A swinging stop finger on a robot's base turns on a pivot that people could kick or step on. Design the guard that goes over it.

Datum: the pivot's axis, on the machined seat; Y points to the robot's middle. The pivot's screw head ends 61 mm up. Two cast lugs beside the finger, 32 mm high, reach out to x = ±97 wherever y is below 24. The base offers two pads level with the seat, x = 105 to 147 on each side, y = −39 to 27, with M8 threads at x = ±132, y = −22 and 10. The turret sweeps past 137 mm above the seat, and lower down beyond y = 40. Allow for a fitter's foot, 800 N in the middle. Dusty booth, 4,000 a year.

A strip of 5 mm S235, laser-cut and bent four times into a hat, does it in one piece with no welds. It is 60 mm wide, from y = −36 to 24, so both feet lie fully on their pads in depth.

The legs' inner faces stand at x = ±105.5, which clears the lugs by 8 mm. The underside of the top is at 85.5 mm, 24 mm over the screw head, and the upper face at 90.5 mm stays well below the turret.

For the foot load I take the top as a plain beam of 216 mm: 800 N × 216 / 4 = 43 N·m over 250 mm³ is 173 MPa, below the 235 MPa yield. The legs hold its ends, so the true figure is lower.

Bends have a 7.5 mm inner radius. The foot is flat from x = 118, so the M8 heads sit clear of the bend. The feet are bent first.

The part in CadQuery (millimetres):

```python
"""Stop bridge.

Drawn as a folded profile: X as in the brief, Y up from the seat, Z away from the robot's middle.
The origin lies on the seat at the brief's y = -6, the middle of the strip's width.
"""

import cadquery as cq

CLEARANCE = {8: 9}
BRIDGE_T, BRIDGE_W = 5, 60

# Sheet bent at an inner radius of 1.5 thicknesses
INNER_R = 1.5 * BRIDGE_T
OUTER_R = INNER_R + BRIDGE_T

PROFILE = [
    (-143, 0), (-105.5, 0), (-105.5, 85.5), (105.5, 85.5), (105.5, 0), (143, 0),
    (143, 5), (110.5, 5), (110.5, 90.5), (-110.5, 90.5), (-110.5, 5), (-143, 5),
]

bridge = cq.Workplane("XY").polyline(PROFILE).close().extrude(BRIDGE_W / 2, both=True)

# Insides of the four bends, then their outsides
bridge = (
    bridge.edges("|Z")
    .filter(lambda e: abs(e.Center().x) < 120 and 1 < e.Center().y < 90)
    .fillet(INNER_R)
)
bridge = (
    bridge.edges("|Z")
    .filter(lambda e: abs(e.Center().x) < 120 and not 1 < e.Center().y < 90)
    .fillet(OUTER_R)
)

# Clearance holes for the M8 screws, down through the feet
screw_holes = (
    cq.Workplane("XZ", origin=(0, BRIDGE_T, 0))
    .rarray(264, 32, 2, 2)
    .circle(CLEARANCE[8] / 2)
    .extrude(BRIDGE_T)
)

result = bridge.cut(screw_holes)
```
